Two pump manifolds are bolted face to face, and feed water crosses the joint in three places. Design the part that carries it across each one without leaking.

Take the joint face as datum. On the inlet side there is a pocket of 48 mm bore, 14.5 mm deep; on the discharge side the pocket has the same bore and is 14 mm deep. Both have chamfered mouths, and a 36 mm passage continues from each floor. The manifolds must close fully on each other, and they come apart whenever the packings are changed.

The feed is fresh water at up to 3.5 bar and 50 °C. Its speed peaks at about 5 m/s, on the suction side, so avoid steps in the flow. Nine hundred are needed a year.

A loose sleeve with an O-ring on each side of the joint seals on its diameter, so the seal doesn't depend on how hard the faces are clamped. It also pulls out by hand at a packing change.

The sleeve is 28 mm long in 28.5 mm of pocket. The 0.5 mm left over ensures that the manifolds meet before the sleeve does. Its outside is 47.95 mm, an easy fit in 48 mm, and its 36 mm bore continues the passages.

The grooves are 7 mm either side of the middle and 2 mm deep, which squeezes a 2.5 mm O-ring by 20%. There are 4 mm of wall under them, plenty for 3.5 bar.

I turn it from stainless steel 316 against corrosion. Chamfers of 0.8 mm help it into the pockets.

The part in CadQuery (millimetres):

```python
"""Inlet spacer."""

import cadquery as cq

PLAY = 0.05  # off the diameter of what slips into a bore
CORD, BIG_CORD = 2.5, 3
GLAND = {CORD: (2, 3.4), BIG_CORD: (2.5, 4.15)}  # depth and width of the O-ring grooves
INLET_SPACER_D = 48
INLET_SPACER_L = 28
THROAT_D = 36


def gland(d, z, cord=CORD):
    """An O-ring's groove about z, on a spigot that enters the bore d."""
    depth, width = GLAND[cord]
    return (
        cq.Workplane("XY", origin=(0, 0, z - width / 2))
        .circle((d + 1) / 2)
        .circle(d / 2 - depth)
        .extrude(width)
    )


d = INLET_SPACER_D
bore = THROAT_D
length = INLET_SPACER_L

sleeve = (
    cq.Workplane("XY", origin=(0, 0, -length / 2))
    .circle((d - PLAY) / 2)
    .extrude(length)
    .edges("%CIRCLE")
    .chamfer(0.8)
    .cut(cq.Workplane("XY").circle(bore / 2).extrude(length, both=True))
    .cut(gland(d, -length / 4))
    .cut(gland(d, length / 4))
)

result = sleeve
```
